This part keeps a drone's 2.6 kg battery down in its well during flight, and lets go when the battery is pulled up by its strap. Heights are measured down from the well's top edge.
- It mounts on the well's front wall, which is 2.7 mm thick and has two M3 clearance holes 13 mm apart, at 13 mm.
- The battery slides down with its face 7.1 mm from that wall at the holes, and 7.5 mm at 50 mm down.
- The battery's face has a recess 28 mm wide and 3.6 mm deep, from 35 to 53.5 mm. Its lower face leans 38 degrees from the vertical, rising inward.
- The latch should also push the battery rearward against its guides.
- It lets go at 40 to 80 N over the battery's weight.
- The rim of a box crosses below at 57 mm; stay above it.
- Wet, with fertiliser. 2,000 a year.

One strip of stainless spring steel, 24 x 0.7 mm, does the whole job. It is laser-cut and bent, and needs no pivot or separate spring.

It lies flat on the wall at the screws, then leans out by 19 degrees for 30 mm. The battery pushes this slope back as it goes down. A knee of 3 mm inside radius then drops into the recess and presses on its leaning face, so the battery is pressed both down and rearward. The last 5 mm turn back to the wall, which keeps the cut edge off the case, and end about 2 mm above the box's rim.

The first bend is held to half a degree. At 18 degrees the knee would only touch the leaning face and give no force until the battery rises, and so miss the rearward push at rest. At 19 it presses with 0.5 mm of bend, about 7 N.

To let go, the knee moves back 2.8 mm more, 3.3 mm in all. Over 30 mm that takes E b t³ d / 4L³ = 49 N and bends the strip to 3 E t d / 2L² = 740 MPa, which hard-rolled 301 bears. The leaf's lean and the friction on the 38 degree face add to the pull, which I estimate at 70 to 75 N, to be tested against the limit of 80.

CAD program (FreeCAD, mm):

```python
"""Battery latch. Its knee drops into the pack's recess and presses the pack down and against the rear guides; it lets go at 70 to 75 N over the pack's weight.
Y points up, with y = 0 at the well's top edge; Z points from the wall, at z = 0, to the battery."""

import math
import FreeCAD as App
import Part
from FreeCAD import Vector

SIDES = (-1, 1)
CLEAR_M3 = 3.4
LATCH_WIDE, LATCH_LEAF, LATCH_TOP, LATCH_BEND, LATCH_SCREW = 24, 0.7, -8, 3, (6.5, -13)  # the leaf's tip swings above the rim of the box
LATCH_RUNS = (10, 30, 5)
LATCH_TURNS = (19, -60)  # at 18 the knee would only touch the recess; the first bend is held to half a degree


def sin(angle):
    return math.sin(math.radians(angle))


def cos(angle):
    return math.cos(math.radians(angle))


LATCH_HOLES = [(s * LATCH_SCREW[0], LATCH_SCREW[1]) for s in SIDES]


def leaf_spring(wide, thick, top, bend, runs, turns, holes):
    """A strip that hangs from its screws on z = 0, rises to a knee and falls again."""
    toward = lambda angle: Vector(0, -cos(angle), sin(angle))
    faces, starts, ends = [], [], []
    for z in (0, thick):  # the two faces of the strip
        at, heading, edges = Vector(-wide / 2, top, z), 0, []
        starts.append(at)
        for run, turn in zip(runs, (*turns, 0)):
            end = at + toward(heading) * run
            edges.append(Part.LineSegment(at, end).toShape())
            at = end
            if turn:
                radius = bend + (thick - z if turn > 0 else z)
                middle = at + toward(heading + turn / 4) * (2 * radius * sin(abs(turn) / 4))
                end = at + toward(heading + turn / 2) * (2 * radius * sin(abs(turn) / 2))
                edges.append(Part.Arc(at, middle, end).toShape())
                at = end
            heading += turn
        ends.append(at)
        faces.append(edges)
    back, front = faces
    tip = Part.LineSegment(*ends).toShape()
    head = Part.LineSegment(*starts).toShape()
    profile = Part.Face(Part.Wire([*back, tip, *reversed(front), head]))
    spring = profile.extrude(Vector(wide, 0, 0))
    for x, y in holes:
        spring = spring.cut(Part.makeCylinder(CLEAR_M3 / 2, thick + 2, Vector(x, y, -1)))
    return spring


BATTERY_LATCH = (LATCH_WIDE, LATCH_LEAF, LATCH_TOP, LATCH_BEND, LATCH_RUNS, LATCH_TURNS, LATCH_HOLES)

result = leaf_spring(*BATTERY_LATCH)
Part.show(result)
```
